- Body of a clamp's moving tray: it takes the cylinder's push and holds the work from behind, above and below.
- Datum: the thrust line at the tray's rear face; x level, y toward the work.
- Behind: three steel sockets with 26 mm pilots, at x = 0 and ±55.
- In front: a jaw 250 × 120 and 9 thick, held by M5 screws on a 210 × 60 rectangle.
- Above the work: a liner 10 thick, with two M5 screws 90 apart at y = 28.
- Nests: 5 mm holes at x = ±105, y = 25 and 40, above and below.
- A key must reach four M8 socket screws behind the tray, on a 46.5 square.
- Work and nest are up to 105 high; overall height limit 160.
- Load: 1,960 N on the thrust line, or 1,178 N either at x = ±105 or 45 below the thrust line, plus 5 kg of work.
- Dry air; 20 a year.

A U-shaped tray gives all three faces from one blank: 5 mm S235, laser cut and bent twice. The sockets weld to it easily, and the weldment is zinc plated afterwards.

The inner bend radius is 5, so 130 mm between flanges leaves exactly the flat 120 that the jaw needs. Under the liner 120 mm stays free for work. The flanges are 50 deep, which takes in the nest row at 40.

They also make the tray stiff. With 1,178 N at x = 105, the part beyond the guide socket sees 59 N·m, and the U section has 9 MPa. A flat plate would have 101 MPa. Against low work the flanges don't help: 1,178 N at 45 below the thrust line puts 53 N·m on the web, and the 171 mm of its length that the pilot holes leave has 74 MPa. S235 yields at 235.

The pilot holes are 26.3 for easy entry before welding. Four 16 mm openings let the key through, and the M5 jaw holes are tapped. Both flanges have the same holes, so the liner fits either.

The model, in build123d:

```python
"""Channel. The web's outer face lies on z = 0 and the flanges stand up, so z here is the brief's y."""

from build123d import *

M5 = 5
M5_CLEAR = 5.5
CYL_SCREWS = 46.5  # square of the four M8 fixings
GUIDE_SPAN = 110
TRAY_LENGTH, TRAY_HIGH, FLANGE, SHEET, BEND_R, FLANGE_CORNER = 250, 140, 50, 5, 5, 5
KEY_HOLE = 16  # a key reaches the cylinder's screws through these
JAW_SCREWS = (210, 60)
TOOLING_SPAN, TOOLING_ROWS, TOOLING_D = 210, (25, 40), 5
LINER_SCREW_SPAN, LINER_SCREW_AT = 90, 28
SPIGOT_HOLE = 26.3

half = TRAY_HIGH / 2
with BuildPart() as channel:
    with BuildSketch(Plane.YZ) as section:
        Polygon((-half, 0), (half, 0), (half, FLANGE), (half - SHEET, FLANGE), (half - SHEET, SHEET), (SHEET - half, SHEET), (SHEET - half, FLANGE), (-half, FLANGE), align=None)
        fillet(section.vertices().group_by(Axis.Y)[1], BEND_R)
        fillet(section.vertices().group_by(Axis.Y)[0], BEND_R + SHEET)
    extrude(amount=TRAY_LENGTH / 2, both=True)
    fillet(channel.edges().filter_by(Axis.Y).group_by(Axis.Z)[-1], FLANGE_CORNER)
    with BuildSketch():
        with GridLocations(GUIDE_SPAN / 2, 0, 3, 1):
            Circle(SPIGOT_HOLE / 2)
        with GridLocations(CYL_SCREWS, CYL_SCREWS, 2, 2):
            Circle(KEY_HOLE / 2)
        with GridLocations(*JAW_SCREWS, 2, 2):  # tapped
            Circle(M5 / 2)
    extrude(amount=SHEET, mode=Mode.SUBTRACT)
    with BuildSketch(Plane.XZ):  # both flanges are alike, so the liner fits either
        with Locations(*[(0, row) for row in TOOLING_ROWS]):
            with GridLocations(TOOLING_SPAN, 0, 2, 1):
                Circle(TOOLING_D / 2)
        with Locations((0, LINER_SCREW_AT)):
            with GridLocations(LINER_SCREW_SPAN, 0, 2, 1):
                Circle(M5_CLEAR / 2)
    extrude(amount=half, both=True, mode=Mode.SUBTRACT)

result = channel.part
```
